- The hand grip of a switch, outside a cabinet's side wall. This part is the body round a steel core.
- Datum, in mm: shaft axis; z outward from the wall's outer face.
- Core: 4 thick. An eye, diameter 25, lies at z 21.5 to 25.5. From a knee 13.5 off the axis a 14 wide strip leans outward by 11° and ends 105 beyond the knee.
- Shaft end: a 31 mm flange at z 18.5, then a 19 mm boss that carries the eye. An 18 mm washer clamps the eye from outside. That joint must stay tight and conduct, because touchable metal has to be earthed.
- Hand: normally under 100 N; at worst 180 N in the turning direction, 141 from the axis. Fingers need 25 between grip and wall.
- Indoors, up to 40 °C, 7,000 operations.
- Yearly need: 30,000.

The core carries the torque, so the body has to give a good grip, cover the steel and leave the clamped joint alone. PA6-GF30 is moulded straight round the core, which needs no fasteners between them.

- **Hub:** 31 mm across, like the flange. Openings on both sides leave the eye bare, so boss and washer clamp steel on steel. Plastic in that joint would creep and loosen it, and would break the earth path. So the hub's inner face lies at z 18.7, 0.2 mm clear of the flange: the plastic under the eye is 2.8 mm thick, and the boss is 3.0 mm high. If the face lay flush on the flange, a hub moulded 0.1 mm too thick would hold the boss off the eye.
- **Grip:** it grows from 19 × 10 mm to about 27 × 17 mm near the tip, so a pulling hand does not slide off. The tightest place for fingers is the collar at its start, 29 mm from the wall.
- **Walls:** pockets from both faces leave 2.7 mm edges and web, and 1.8 mm of skin over the core. A solid grip would sink and cool slowly.
- **Beyond the core:** 180 N acts 25 mm past its end. That is 4.5 N·m on about 800 mm³, or 6 MPa.
- **Round holes:** left by the pins that hold the core in the mould.

The model, in CadQuery:

```python
"""Lever."""

from math import cos, radians, tan
import cadquery as cq

FLANGE_D = 31
LEVER_T, LEVER_W, TIP_T, TIP_W = 10, 19, 17.5, 28
KNEE, LEAN = 13.5, 11
COLLAR_AT, CORE_L, LEVER_L, PIN_HOLES = 63, 105, 145, ((32, 6), (93, 7))  # from the knee
PANEL_L, PANEL_W, GRIP_POCKET_AT, GRIP_WALL, SKIN = 52, 12, 70, 2.7, 1.8
CORE_T, CORE_W, CORE_R, CORE_EYE = 4, 14, 8, 25
HUB_GAP = 0.2  # between hub and flange, so that the boss always reaches the core's eye
ARM = cq.Location((KNEE, 0, 0), (0, 1, 0), -LEAN)  # the lever's arm, seen from its hub
HUB = cq.Plane(ARM.inverse)


def slab(x0, x1, width, height):
    """A drafted block along the arm, from x0 to x1."""
    return cq.Workplane().center((x0 + x1) / 2, 0).rect(x1 - x0, width).extrude(height, taper=1)


def steel(outline, mouth, floor, radius):
    """The room that a drafted mould core leaves, from its mouth down to its floor."""
    core = outline.extrude(mouth - floor, taper=1).faces(">Z").edges().fillet(radius)
    return core.mirror("XY", (0, 0, mouth / 2))


def make_lever_core():
    half = CORE_T / 2
    miter = half * tan(radians(LEAN / 2))
    low, high = HUB.origin - HUB.zDir * half, HUB.origin + HUB.zDir * half
    return (
        cq.Workplane("XZ", origin=(0, CORE_W / 2, 0))
        .polyline([
            (low.x, low.z), (-miter, -half), (CORE_L, -half),
            (CORE_L, half), (miter, half), (high.x, high.z),
        ])
        .close()
        .extrude(CORE_W)
        .edges(cq.selectors.NearestToPointSelector((miter, 0, half))).fillet(CORE_R)
        .edges(cq.selectors.NearestToPointSelector((-miter, 0, -half))).fillet(CORE_R + CORE_T)
        .edges("|Z and >X").fillet(CORE_T / 2)
        .union(cq.Workplane(HUB).cylinder(CORE_T, CORE_EYE / 2))
    )


def grip(start, inset, radius=0):
    """The outline of the lever's grip from start outward, or of a pocket in it."""
    end, nose = LEVER_L - inset, TIP_W / 2 - inset - 2
    near, far = (
        LEVER_W / 2 - inset + (TIP_W - LEVER_W) / 2 * (x - COLLAR_AT) / (LEVER_L - COLLAR_AT)
        for x in (start, end)
    )
    outline = (
        cq.Sketch()
        .polygon([(start, -near), (end, -far), (end, far), (start, near), (start, -near)])
        .vertices(">X").fillet(nose)
        .reset()
    )
    if radius:
        outline = outline.vertices("<X").fillet(radius).reset()
    return cq.Workplane().placeSketch(outline)


def lever_body():
    """The lever with its core in it: X along the arm from the knee, Z outward."""
    skin = CORE_T / 2 + SKIN
    run, rise = LEVER_L - COLLAR_AT, (TIP_T - LEVER_T) / 2
    slope = cq.Plane((COLLAR_AT, 0, LEVER_T / 2), (run, 0, rise), (-rise, 0, run))
    lever = (
        grip(COLLAR_AT, 0)
        .extrude(TIP_T, taper=1)
        .cut(cq.Workplane(slope).rect(2 * LEVER_L, 2 * TIP_W).extrude(TIP_T))
        .faces(">Z").edges("not <X").fillet(0.8)
    )
    shank = slab(-3, COLLAR_AT - 0.5, LEVER_W, LEVER_T / 2).faces(">Z").edges("|X").fillet(0.8)
    collar = (
        cq.Workplane()
        .center(COLLAR_AT, 0)
        .slot2D(LEVER_W + 3, 2.6, 90)
        .extrude(LEVER_T / 2 + 1.5, taper=1)
        .faces(">Z").edges().fillet(1)
    )
    panel = cq.Workplane().center(PIN_HOLES[0][0], 0).slot2D(PANEL_L, PANEL_W)
    pocket = grip(GRIP_POCKET_AT, GRIP_WALL, PANEL_W / 2)
    lever = (
        lever.union(shank)
        .union(collar)
        .cut(steel(panel, TIP_T, skin, 0.6))
        .cut(steel(pocket, TIP_T, GRIP_WALL / 2, 0.8))
        .union(slab(GRIP_POCKET_AT - 1, CORE_L + SKIN, LEVER_W - 0.4, skin))  # skin over the core
    )
    for x, d in PIN_HOLES:  # left by the pins that hold the core in the mould
        lever = lever.cut(cq.Solid.makeCone(d / 2 - 0.1, d / 2, 2, cq.Vector(x, 0, CORE_T / 2)))
    lever = lever.mirror("XY", union=True)

    for side in (-1, 1):
        rim = HUB.origin + cq.Vector(0, 0, side * LEVER_T / 2 / cos(radians(LEAN)))
        lever = lever.union(cq.Workplane(obj=cq.Solid.makeLoft([
            cq.Wire.makeCircle(FLANGE_D / 2, HUB.origin, HUB.zDir),
            cq.Wire.makeCircle(FLANGE_D / 2 - 0.1, rim, HUB.zDir),
        ])))
    lever = lever.cut(
        cq.Workplane(HUB).workplane(offset=HUB_GAP - LEVER_T / 2).rect(2 * LEVER_L, 2 * FLANGE_D).extrude(-LEVER_T)
    )
    for out in (HUB.zDir, HUB.zDir * -1):  # the core's eye lies bare
        lever = lever.cut(cq.Solid.makeCone(9.75, 11, 5, HUB.origin + out * (CORE_T / 2), out))
    return lever


result = lever_body().cut(make_lever_core())
```
